This shaft joins a bevel wheel to a robot's forearm, and a 40 mm torch lead runs through it. The guide tube ahead has a 50 mm bore.

Datum is the rear face of the main bearing; plus is rearward. The bearing's inner ring, 90 mm bore and 16 mm wide, is clamped between our shaft and the forearm's hub, which leaves us 7 mm of its bore. The wheel has a 66 mm bore and a 10 mm web with its front at +56; leave 0.5 mm for shims. Twelve M5 on a 77 mm circle run from the wheel into the hub. A rear bearing 60 × 78 × 10 sits at +76 to +86, and a lip seal 56 × 80 × 8 at +97.5 to +105.5.

Wheel and shaft go in before the forearm, and the screw holes of all three must then line up. Peak torque is 110 N m, top speed 73 rpm, in grease. 300 a year.

Wheel, rear bearing and seal go on from behind, so the diameters fall toward the rear: 98, 66, 60 and 56 mm. The bore is 50 mm throughout, level with the guide tube. That leaves 3 mm of wall under the seal, hence heat-treated 42CrMo4 tube, turned in two chuckings.

A 6 mm spigot enters the main bearing, and the 98 mm shoulder presses on its inner ring. The wheel's shoulder lies at 55.5 mm, which leaves the 0.5 mm for shims.

Twelve 5.5 mm holes let the long screws through. They clamp wheel, shaft, bearing and hub together, and friction carries the torque: 110 / 0.0385 = 2.9 kN at their circle. Two M5 threads on the same circle hold the wheel until the forearm is on. A 4 mm dowel hole in the wheel's shoulder and another in the front face line up the holes.

Bearing and wheel seats are ground. The seal's track is hardened and ground, and runs on to 104 mm, past the lip at about 100 mm. From there a smooth 20.6° lead-in, 1.5 mm deep and 4 mm long, falls to 53 mm at the shaft's end. The free lip is some 1 to 2 mm under 56 mm, so 54 mm at the least, and slides over that mouth; a plain 0.5 mm chamfer at 45° would open at 55 mm, where the lip can catch and be cut as the seal goes on. The end face keeps 1 mm between the lead-in and the bore's 0.5 mm chamfer.

The model, in build123d:

```python
"""J4 shaft."""

import math
from typing import NamedTuple
from build123d import *

PITCH = {3: 0.5, 4: 0.7, 5: 0.8, 6: 1, 8: 1.25, 10: 1.5, 12: 1.75, 16: 2, 20: 1.5, 25: 1.5}  # ISO 261; M20 and M25 are gland threads
CLEAR = {3: 3.4, 4: 4.5, 5: 5.5, 6: 6.6, 8: 9, 10: 11, 12: 13.5, 16: 17.5}  # ISO 273 medium
SINK = {3: 6, 4: 8, 5: 10, 6: 11, 8: 14, 10: 18, 12: 20, 16: 30}
WIDE_PRESS = 0.02
LEAD = 0.5  # lead-in of bores and pilots
SHIM_T = 0.5  # as drawn; each shim is picked at assembly, in steps of 0.01, for the play of its bevel pair
PIN_AIR = 0.2
WAYS = {"+X": ((0, 1, 0), (1, 0, 0)), "-X": ((0, -1, 0), (-1, 0, 0)), "+Y": ((-1, 0, 0), (0, 1, 0)),
        "-Y": ((1, 0, 0), (0, -1, 0)), "+Z": ((1, 0, 0), (0, 0, 1)), "-Z": ((1, 0, 0), (0, 0, -1))}


def facing(way, x=0, y=0, z=0):
    """The plane through a point that looks along an axis."""
    return Plane((x, y, z), *WAYS[way])


def top(z):
    return facing("+Z", z=z)


def under(z):
    return facing("-Z", z=z)


def on(plane, x=0, y=0, z=0, turn=0, over=False):
    """A plane set off from another, turned about its normal, or turned over."""
    return Plane(plane.location * Pos(x, y, z) * Rot(0, 0, turn) * Rot(0, 180 * over, 0))


def polar(r, angle):
    return r * math.cos(math.radians(angle)), r * math.sin(math.radians(angle))


def ring(circle, count, start=0):
    return [polar(circle / 2, start + 360 * k / count) for k in range(count)]


def steps(*rows):
    """One side of a turned profile from (diameter, from, to) rows."""
    return [(d / 2, z) for d, *ends in rows for z in ends]


def broken(profile, edge=LEAD):
    """A turned profile, given anticlockwise, with its square outside corners chamfered."""
    out = []
    for a, b, c in zip(profile[-1:] + profile, profile, profile[1:] + profile[:1]):
        u, v = Vector(b) - Vector(a), Vector(c) - Vector(b)
        if b[0] > 0 and u.normalized().cross(v.normalized()).Z > 0.99 and min(u.length, v.length) > 2.2 * edge:
            out += [(p.X, p.Y) for p in (Vector(b) - u.normalized() * edge, Vector(b) + v.normalized() * edge)]
        else:
            out.append(b)
    return out


class Holes(NamedTuple):
    """Like holes that go into a face. With a thread depth, d is the thread's size; lead is the mouth's chamfer."""
    face: Plane
    spots: list
    d: float
    depth: float
    thread: float = 0
    lead: float = 0
    through: bool = False


def drilled(face, spots, d, depth):
    return Holes(face, spots, d, depth, through=True)


def tapped_through(face, spots, m, depth):
    return Holes(face, spots, m, depth, depth, through=True)


class Bolts(NamedTuple):
    """Cap screws that clamp a thickness (grip) onto a tapped face."""
    face: Plane
    spots: list
    m: int
    grip: float
    length: int

    def tapped(self, face=None):
        thread = math.ceil(self.length - self.grip + 1.5 * PITCH[self.m])
        return Holes(face or self.face, self.spots, self.m, thread + math.ceil(2 * PITCH[self.m]), thread)

    def tapped_through(self, thickness, face=None):
        return tapped_through(face or self.face, self.spots, self.m, thickness)

    def clear(self, face=None, depth=None):
        return drilled(face or self.face.offset(self.grip), self.spots, CLEAR[self.m], depth or self.grip)

    def sunk(self, depth, face=None):
        return Holes(face or self.face.offset(self.grip + depth), self.spots, SINK[self.m], depth)


class Bearing(NamedTuple):
    bore: int
    outer: int
    width: int
    track: int


J4_BEARING = Bearing(90, 130, 16, 108)
J4_SEAT_Y = -148
REAR_SEAL = (56, 80, 8)
SEAL_LEAD = (53, 4)  # smooth lead-in for the seal's lip: diameter at the shaft's end, length
REAR_BEARING = (60, 78, 10)
SLIDING = 0.02
J4_BORE = 50
GEAR_SEAT = 56
GEAR_BORE = 66
GEAR_WEB = 10
J4_SHAFT_D = 98
J4_SHAFT_L = 108
J4_SPIGOT = 6
J4_SHOULDER = GEAR_SEAT - SHIM_T
J4_SHAFT = broken(steps((J4_BEARING.bore - SLIDING, -J4_SPIGOT, 0), (J4_SHAFT_D, 0, J4_SHOULDER), (GEAR_BORE - SLIDING, J4_SHOULDER, 76), (REAR_BEARING[0] + WIDE_PRESS, 76, 88),
                        (REAR_SEAL[0], 88, J4_SHAFT_L - SEAL_LEAD[1]), (SEAL_LEAD[0], J4_SHAFT_L), (J4_BORE, J4_SHAFT_L, -J4_SPIGOT)))
HUB_Y = J4_SEAT_Y - J4_BEARING.width
HUB_END, ROOT_CIRCLE, J4_SHAFT_FACE = HUB_Y + J4_SPIGOT, 77, facing("+Y", y=J4_SEAT_Y)
ROOT_BOLTS = Bolts(facing("+Y", y=HUB_END), ring(ROOT_CIRCLE, 12, 15), 5, J4_SEAT_Y - HUB_END + GEAR_SEAT + GEAR_WEB, 90)  # they clamp the inner ring between shaft and hub
WHEEL_BOLTS = Bolts(J4_SHAFT_FACE.offset(J4_SHOULDER), ring(ROOT_CIRCLE, 2), 5, SHIM_T + GEAR_WEB, 20)
SMALL_PIN = (4, 16)
PIN_DEPTH = 8 + PIN_AIR
J4_PIN_AT = [(0, ROOT_CIRCLE / 2)]
J4_SHAFT_PINS = [Holes(face, J4_PIN_AT, SMALL_PIN[0], PIN_DEPTH) for face in (top(J4_SHOULDER), on(top(-J4_SPIGOT), over=True))]
J4_SHAFT_CUTS = [ROOT_BOLTS.clear(under(-J4_SPIGOT), J4_SPIGOT + J4_SHOULDER), WHEEL_BOLTS.tapped(top(J4_SHOULDER))]
CUT = Mode.SUBTRACT


def outline(plane, points, radius=0):
    with BuildSketch(plane) as sketch:
        with BuildLine():
            Polyline(*points, close=True)
        make_face()
        if radius:
            fillet(sketch.vertices(), radius)
    return sketch.sketch


def turned(profile, plane=Plane.XY, mode=Mode.ADD):
    """A profile of (radius, height) points, revolved about the plane's normal."""
    revolve(outline(Plane(plane.origin, plane.x_dir, -plane.y_dir), profile), Axis(plane.origin, plane.z_dir), mode=mode)


def holes(*sets):
    """Bores and drills. Blind threads end in the tap drill's hole and its 140 degree point."""
    for h in sets:
        r, core = h.d / 2, (h.d - PITCH[h.d]) / 2 if h.thread else 0
        mouth = [(r + h.lead, 0), (r, -h.lead)] if h.lead else [(r, 0)]
        floor = [(r, -h.depth), (0, -h.depth)]
        if h.thread and h.thread < h.depth:
            floor = [(r, -h.thread), (core, -h.thread), (core, -h.depth), (0, -h.depth - core * math.tan(math.radians(20)))]
        with BuildPart() as tool:
            turned([(0, 0), *mouth, *floor])
        with Locations(*[on(h.face, x, y) for x, y in h.spots]):
            add(tool.part, mode=CUT)


profile = J4_SHAFT
cuts = J4_SHAFT_CUTS + J4_SHAFT_PINS

with BuildPart() as piece:
    turned(profile)
    holes(*cuts)

result = piece.part
```
